The hollow fork of a driverless stacker needs a closed tip that also holds a sensor looking ahead for people. The fork is a channel, open below, with a 5 mm top plate, side walls 126 mm apart inside and 10 mm inside corner radii. At the tip only the upper 22 mm of the walls remain, as they are cut back at a slant. The sensor has an M12 x 1 thread 4.5 mm long, screws in from behind and sits on the fork's centre line, 15 mm below its top face; its front must not stand out. A clumsy approach can drive the tip into a pallet block with 1.8 kN. 600 are needed each year.

Closing the tip and holding the sensor both suit a single plate set between the fork's walls. It is 5 mm S355, laser-cut, tapped M12 x 1 and welded in. The sensor's 4.5 mm end gets four and a half turns of thread and stays half a millimetre behind the front face, where a pallet can't scrape it.

The plate is 125.4 mm wide, so it drops in with 0.3 mm on each side, and its upper corners have the 10 mm radius of the fork's bends. Its lower edge lies 22 mm below the fork's top, level with the cut-back walls.

The sensor's hole would come within a millimetre of that edge. A small tongue in the middle therefore reaches 4 mm lower and keeps 5 mm of steel under the thread. An impact of 1.8 kN passes through the weld into the channel, not through the sensor.

The model, in CadQuery:

```python
"""Fork nose. Origin on the floor under the fork's centre line, with the forks down: the fork's top face is at z = 88. The nose's front lies on y = 0 and faces +Y."""

import cadquery as cq

FORK_W = 136
FORK_T = 5
FORK_R = 10
FORK_Z = 88
TIP_SENSOR_D = 12
TIP_SENSOR_Z = 73


def both_sides(half):
    """An outline completed by its mirror image across u = 0."""
    return [*half, *[(-x, y) for x, y in half[::-1]]]


FORK_UNDER = FORK_Z - FORK_T

half = FORK_W / 2 - FORK_T
outline = both_sides([(10, TIP_SENSOR_Z - 11), (20, FORK_Z - 22), (half - 0.3, FORK_Z - 22), (half - 0.3, FORK_UNDER)])

nose = (
    cq.Workplane("XZ")
    .polyline(outline)
    .close()
    .extrude(FORK_T)
    .edges("|Y and >Z")
    .fillet(FORK_R)
    .edges("|Y")
    .filter(lambda e: abs(e.Center().x) < 21 and e.Center().z < FORK_Z - 21)
    .fillet(5)
)
sensor_hole = cq.Workplane("XZ").center(0, TIP_SENSOR_Z).circle(TIP_SENSOR_D / 2).extrude(FORK_T)

result = nose.cut(sensor_hole)
```
